A small classroom robot car needs a holder that fixes each drive motor to its circuit board and also carries the cell holder above; 40,000 are needed a year. Measured outward from the car's centre and up from the board, the motor lies on the board from 4.3 to 28.3 mm, 12 wide and 10 high; its inner 15 mm is a 12 mm round with flats above and below. A 3 mm shaft leaves the outer end, and terminals reach 2 mm out of the inner end, their leads rising at 2.1 mm. The board offers 2.4 mm screw holes at 16.5 mm, 12 mm to either side of the axle, and 1.4 mm locating holes at 8 and 25 mm, 7 mm to opposite sides. The cell holder rests 15 mm above the board and is screwed down over one of the screw holes. The wheel's inner face is at 30.4 mm. The motor reacts with 0.11 N m when stalled, fitting the wheel pushes it inward with about 60 N, and a hand on the car makes the wheel push up with 8.5 N at 35.2 mm.

The motor has to be held without bending the board under it. I mould a box in ABS, open at the foot, that seats on the board itself; its roof clears the motor by 0.1 mm, so the screws clamp cover to board and nothing else. Four small ribs centre the can sideways. Two tongues, 3 mm wide and 9 mm long, snap 0.4 mm under its round sides, so that motor and cover are handled as one piece. Windows in the roof let the tool form the barbs without slides.

End walls of 1.25 mm take the push of wheel fitting and are notched for shaft and terminals. Two posts, 24 mm apart, hold the screws. A stall rolls the motor against board and roof, and its square outer 9 mm lifts one side of the roof with about 0.11 / 0.012 = 9.2 N, around 23.8 mm out; that is beyond the posts, so it pries the cover about its inner end with 9.2 x 21 / 13.7 = 14.1 N on both together, of which the nearer post takes up to 14.1 x 18 / 24 = 10.6 N; a hand on the car pries the cover up about its inner end, with 8.5 x 32.4 / 13.7 = 20 N on both together. The posts rise to 15 mm to carry the cell holder, with a screw pilot 6.7 mm deep from each end. Two pegs locate the cover on the board.

CAD program (CadQuery, mm):

```python
"""Motor cover."""

import math
import cadquery as cq

DRAFT = 0.8
LEAN = math.tan(math.radians(DRAFT))
PILOT_D = 1.75  # for ST2.2 screws in plastic
PEG_D = 1.3
PEG_H = 1.3
MOTOR_FACE_X = 28.3
MOTOR_W = 12
MOTOR_H = 10
GEARBOX_L = 9
CAN_L = 15
MOTOR_L = GEARBOX_L + CAN_L
COVER_WALL, COVER_END, COVER_PLAY, COVER_ROOF = 1.5, 1.25, 0.25, 1.5
COVER_HEADROOM, LEAD_IN = 0.1, 0.3  # the foot seats on the board and the roof clears the motor, so that the screws bend neither
COVER_RIB_XS, COVER_RIB_R, COVER_CRUSH = (7, 17.5), 0.5, 0.04  # four ribs centre the motor's can
CLIP_X, CLIP_W, CLIP_SLIT, CLIP_L, CLIP_BARB, CLIP_WINDOW = 11.7, 3, 1, 9, 0.4, 1.6  # a tongue in each side wall snaps under the can's round side
CLIP_Y = MOTOR_W / 2 - CLIP_BARB
CLIP_Z = MOTOR_H / 2 - math.sqrt((MOTOR_W / 2) ** 2 - CLIP_Y ** 2) - 0.05
POST_X, POST_Y, POST_D, POST_H, PILOT_DEPTH = 16.5, 12, 5.2, 15, 6.7
COVER_PEGS = [(x, side * (MOTOR_W / 2 + COVER_PLAY + COVER_WALL / 2)) for x, side in ((8, 1), (25, -1))]


def oblong(x0, x1, y0, y1, z=0):
    """A rectangle between the given sides, ready to extrude."""
    return cq.Workplane("XY", origin=((x0 + x1) / 2, (y0 + y1) / 2, z)).rect(x1 - x0, y1 - y0)


def cones(places, r0, r1, z0, z1):
    """Upright cones at each place (x, y), r0 at z0 and r1 at z1."""
    cone = cq.Solid.makeCone(r0, r1, z1 - z0, cq.Vector(0, 0, z0))
    return cq.Workplane("XY").pushPoints(places).eachpoint(lambda loc: cone.moved(loc))


def cored(places, d, mouth, floor):
    """Holes that a mould's pins leave: d across halfway down, and drafted."""
    taper = abs(mouth - floor) / 2 * LEAN * (1 if floor < mouth else -1)
    return cones(places, d / 2 - taper, d / 2 + taper, min(mouth, floor), max(mouth, floor))


def cover_room():
    """What is open toward the board: the motor's pocket with its ribs and lead-in, the notches for shaft and terminals, the tongues' slits, and the lower screw pilots."""
    front, rear, side = MOTOR_FACE_X + COVER_PLAY, MOTOR_FACE_X - MOTOR_L - COVER_PLAY, MOTOR_W / 2 + COVER_PLAY
    depth = MOTOR_H + COVER_HEADROOM
    ribs = [(x, way * (MOTOR_W / 2 + COVER_RIB_R - COVER_CRUSH)) for x in COVER_RIB_XS for way in (1, -1)]
    lead_in = oblong(rear - LEAD_IN, front + LEAD_IN, -side - LEAD_IN, side + LEAD_IN).extrude(3 * LEAD_IN, taper=45)
    shaft = (
        cq.Workplane("YZ", origin=(front - 1, 0, 0))
        .polyline([(2.6, 0), (2.2, 7.3), (-2.2, 7.3), (-2.6, 0)])
        .close()
        .extrude(COVER_END + 1)
        .edges("|X and >Z")
        .fillet(2)
    )
    terminals = (
        cq.Workplane("YZ", origin=(rear - COVER_END, 0, 0))
        .polyline([(4.7, 0), (4.3, 8.2), (-4.3, 8.2), (-4.7, 0)])
        .close()
        .extrude(COVER_END + 1)
        .edges("|X and >Z")
        .fillet(1)
    )
    top, foot = CLIP_SLIT / 2, CLIP_SLIT / 2 + CLIP_L * LEAN
    slit = (
        cq.Workplane("XZ")
        .polyline([(foot, 0), (top, CLIP_L), (-top, CLIP_L), (-foot, 0)])
        .close()
        .extrude(side + COVER_WALL, both=True)
        .edges("|Y and >Z")
        .fillet(0.4)
    )
    room = (
        oblong(rear, front, -side, side)
        .extrude(depth, taper=DRAFT)
        .faces(">Z")
        .edges("|X")
        .fillet(0.5)
        .cut(cones(ribs, COVER_RIB_R - 0.2, COVER_RIB_R + 0.2, 0, depth))
        .union(lead_in)
        .union(shaft)
        .union(terminals)
    )
    for way in (1, -1):
        room = room.union(slit.translate((CLIP_X + way * (CLIP_W + CLIP_SLIT) / 2, 0, 0)))
    return room.union(cored([(POST_X, POST_Y), (POST_X, -POST_Y)], PILOT_D, 0, PILOT_DEPTH))


def cover_windows():
    """The openings in the roof through which the barbs' backs are moulded."""
    side, half = MOTOR_W / 2 + COVER_PLAY, (CLIP_W + CLIP_SLIT) / 2
    spread = 2 * MOTOR_H * LEAN
    window = (
        oblong(CLIP_X - half, CLIP_X + half, side - CLIP_WINDOW, side, CLIP_Z)
        .workplane(offset=MOTOR_H)
        .rect(2 * half + spread, CLIP_WINDOW + spread)
        .loft(ruled=True)
    )
    return window.union(window.mirror("XZ"))


front, rear = MOTOR_FACE_X + COVER_PLAY + COVER_END, MOTOR_FACE_X - MOTOR_L - COVER_PLAY - COVER_END
side, posts = MOTOR_W / 2 + COVER_PLAY + COVER_WALL, [(POST_X, POST_Y), (POST_X, -POST_Y)]

cover = (
    cq.Workplane("XY", origin=((front + rear) / 2, 0, 0))
    .placeSketch(cq.Sketch().rect(front - rear, 2 * side).vertices().fillet(1.2))
    .extrude(MOTOR_H + COVER_HEADROOM + COVER_ROOF, taper=DRAFT)
    .faces(">Z")
    .edges()
    .fillet(0.8)
)

# screw posts, each on a web from the side wall
cover = (
    cover.union(oblong(POST_X - 0.75, POST_X + 0.75, -POST_Y, POST_Y).extrude(MOTOR_H, taper=DRAFT))
    .union(cones(posts, POST_D / 2, POST_D / 2 - POST_H * LEAN, 0, POST_H))
    .edges()
    .filter(
        lambda e: abs(e.Center().x - POST_X) < 1
        and side - 0.3 < abs(e.Center().y) < POST_Y - 2
        and 1 < e.Center().z < MOTOR_H - 1
    )
    .fillet(0.5)
)

cover = cover.cut(cover_room())

barb = (
    cq.Workplane("YZ", origin=(CLIP_X, 0, 0))
    .polyline([(CLIP_Y, CLIP_Z), (CLIP_Y, CLIP_Z - 0.4), (side - 1, 0), (side - 1, CLIP_Z)])
    .close()
    .extrude(CLIP_W / 2 - 0.3, both=True)
)
cover = cover.union(barb).union(barb.mirror("XZ"))

cover = cover.cut(cover_windows()).cut(cored(posts, PILOT_D, POST_H, POST_H - PILOT_DEPTH))

pegs = (
    cq.Workplane("XY", origin=(0, 0, -PEG_H))
    .pushPoints(COVER_PEGS)
    .circle(PEG_D / 2)
    .extrude(PEG_H + LEAD_IN)
)
cover = cover.union(pegs).faces("<Z").edges().chamfer(LEAD_IN)

result = cover
```
